Three coil units are stacked in an oil-filled transformer tank, and one end of every winding is earthed. We want one conductor that collects these ends and passes them to the neutral cable. Heights count from the lowest connection.

- Three aluminium leads, 20 mm wide, end in one vertical plane at 0, 280 and 560 mm. Each takes an M6 bolt with washers 18 mm across, which also holds the copper lug of a high-voltage winding's end.
- The neutral cable has an M6 ring lug. It must connect above the upper insulating board.
- Two boards, each 6 mm thick, brace the conductor at 340 and 620 mm. Each has a slot 27 × 4 mm.
- The conductor goes in from above once the boards are in place.
- Worst steady current: 83.3 A, with one phase loaded alone. A short circuit brings 4 kA until the breaker opens.
- It runs in hot oil. One per transformer, 1,000 a year.

Since it has to drop through two slots from above, the conductor is a straight flat bar with nothing standing out from it. It is laser-cut from 3 mm aluminium, 25 mm wide and 665 mm long, and tinned for the copper cable lugs.

In a slot of 27 × 4 mm, 25 × 3 mm slides freely, yet the boards still steady it against the forces of a short circuit. The width also backs the 18 mm washers completely. At a bolt hole, the narrowest place, 83.3 / ((25 - 6.6) × 3) = 1.5 A/mm², so aluminium is ample and copper would only add cost.

Three 6.6 mm holes match the leads at 0, 280 and 560 mm. The fourth is at 640 mm for the neutral cable. The upper board ends at 626 mm, so an 18 mm washer on that hole still clears it by 5 mm, and the cable can be fitted without touching the other joints.

CAD program (build123d, mm):

```python
"""Neutral bar. It is drawn lying flat: heights run along y, from the lowest hole."""

from build123d import *

CLEARANCE = {3: 3.4, 4: 4.5, 5: 5.5, 6: 6.6, 8: 9}  # ISO 273 medium, by the screw's size
LEAD_HOLE = CLEARANCE[6]
UNIT_PITCH = 280
BAR_W = 25
BAR_T = 3
BAR_TAP = 80
ON_FLOOR = (Align.CENTER, Align.CENTER, Align.MIN)
BAR_HOLES = [0, UNIT_PITCH, 2 * UNIT_PITCH, 2 * UNIT_PITCH + BAR_TAP]

with BuildPart() as bar:
    with Locations((0, BAR_HOLES[-1] / 2)):
        Box(BAR_W, BAR_HOLES[-1] + BAR_W, BAR_T, align=ON_FLOOR)
    with Locations(*[(0, y) for y in BAR_HOLES]):
        Hole(LEAD_HOLE / 2)

result = bar.part
```
